- Closes the body of a quadcopter and carries the strapped-on battery.
- Load: 60 N downward in a hard turn, from a pack about 140 mm long centred at y −10.
- Datum: centreline x = 0, nose toward −y.
- It rests on eight Ø5 standoffs with M3 threads: (±13, −125), (±15.25, −77), (±15.25, −1.5), (±12, 89).
- Camera: tilts about a cross axis at y −111, 14 mm below this plate, up to 40°. Its lens cap is Ø17.6 and its face is 24 mm from the axis. It must not touch.
- Two battery leads, Ø4.3, run side by side against the underside and rise past the plate near y 90, within 5.4 mm of the centreline.
- Dry weather, −20 to 45 °C.
- 10,000 a year.

Battery leads rub along the underside, so I choose phenolic laminate over aluminium: a chafed lead can't short through it. It is milled from 2 mm sheet.

The longest span, between the rear standoffs, is 90.5 mm. With 60 N spread over 140 mm, the moment is 0.43 × 90.5² / 8 = 440 N mm. Where two windows cross the section, 18.8 mm of width remains, and the stress is 440 / 12.5 = 35 MPa. Strength is sufficient; sag should be measured with a real pack.

The plate is 30.8 mm wide over most of its length, with 37.8 mm shoulders at the two middle standoff pairs, and has eight windows.

At 40° the lens cap rises about 8 mm above the underside, so the nose has a round-ended notch 18.4 mm wide, 0.4 mm clear on each side and about 0.2 mm at the round end. A 13.2 mm notch at the tail lets the leads up with about 1 mm to spare.

The part in FreeCAD (millimetres):

```python
"""Top plate."""

import math
import FreeCAD as App
import Part
from FreeCAD import Vector

SIDES = (1, -1)  # left, right
M3_CLEAR = 3.2
TOP_T = 2
NOSE_POST, TAIL_POST = (13, -125), (12, 89)
FRONT_ROOT, REAR_ROOT = (15.25, -77), (15.25, -1.5)


def both_sides(points):
    return [(side * x, y) for x, y in points for side in SIDES]


LOCKS = both_sides([FRONT_ROOT, REAR_ROOT])
END_POSTS = both_sides([NOSE_POST, TAIL_POST])
TOP_EDGE = [(9.2, -115.5, 9), (9.2, -128.5, 2.5), (16.4, -128.5, 3.5), (16.4, -110.5, 2), (15.4, -108.5, 2), (15.4, -93, 2), (18.9, -89, 2),
            (18.9, -65, 2), (15.4, -61.5, 2), (15.4, -16.5, 2), (18.9, -13.3, 2), (18.9, 10, 2), (15.4, 13.3, 2), (15.4, 90.3, 2), (12.8, 93, 2),
            (6.6, 93, 1.5), (6.6, 83.8, 2), (3, 80.3, 2)]
WINDOW_X, WINDOW_R = (3, 9), 0.8
WINDOWS = [((-61, -43), (-67, -48.5)), ((-34.8, -10.3), (-29, -16)), ((3, 27.5), (9, 22)), ((35.3, 53), (29.2, 47.3))]  # y spans of the inner and outer edge


def outline(corners):
    """A face through (x, y, radius) corners."""
    points = [Vector(x, y, 0) for x, y, radius in corners]
    arcs = []
    for i, (x, y, radius) in enumerate(corners):
        corner = points[i]
        back = (points[i - 1] - corner).normalize()
        ahead = (points[(i + 1) % len(points)] - corner).normalize()
        half_angle = back.getAngle(ahead) / 2
        setback = radius / math.tan(half_angle)
        middle = (back + ahead).normalize() * (radius / math.sin(half_angle) - radius)
        arcs.append((corner + back * setback, corner + middle, corner + ahead * setback))

    edges = []
    for i, (start, middle, end) in enumerate(arcs):
        edges.append(Part.LineSegment(arcs[i - 1][2], start).toShape())
        edges.append(Part.Arc(start, middle, end).toShape())
    return Part.Face(Part.Wire(edges))


def mirrored(half):
    return half + [(-x, *rest) for x, *rest in reversed(half)]


TOP_HOLES = {M3_CLEAR: LOCKS + END_POSTS}


def top_windows():
    (inner, outer), r = WINDOW_X, WINDOW_R
    return [outline([(side * inner, a, r), (side * outer, c, r), (side * outer, d, r), (side * inner, b, r)][::side]) for (a, b), (c, d) in WINDOWS for side in SIDES]


plate = outline(mirrored(TOP_EDGE)).extrude(Vector(0, 0, TOP_T))
cutters = [opening.extrude(Vector(0, 0, TOP_T)) for opening in top_windows()]
for diameter, places in TOP_HOLES.items():
    for x, y in places:
        cutters.append(Part.makeCylinder(diameter / 2, TOP_T, Vector(x, y, 0)))

result = plate.cut(cutters)
Part.show(result)
```
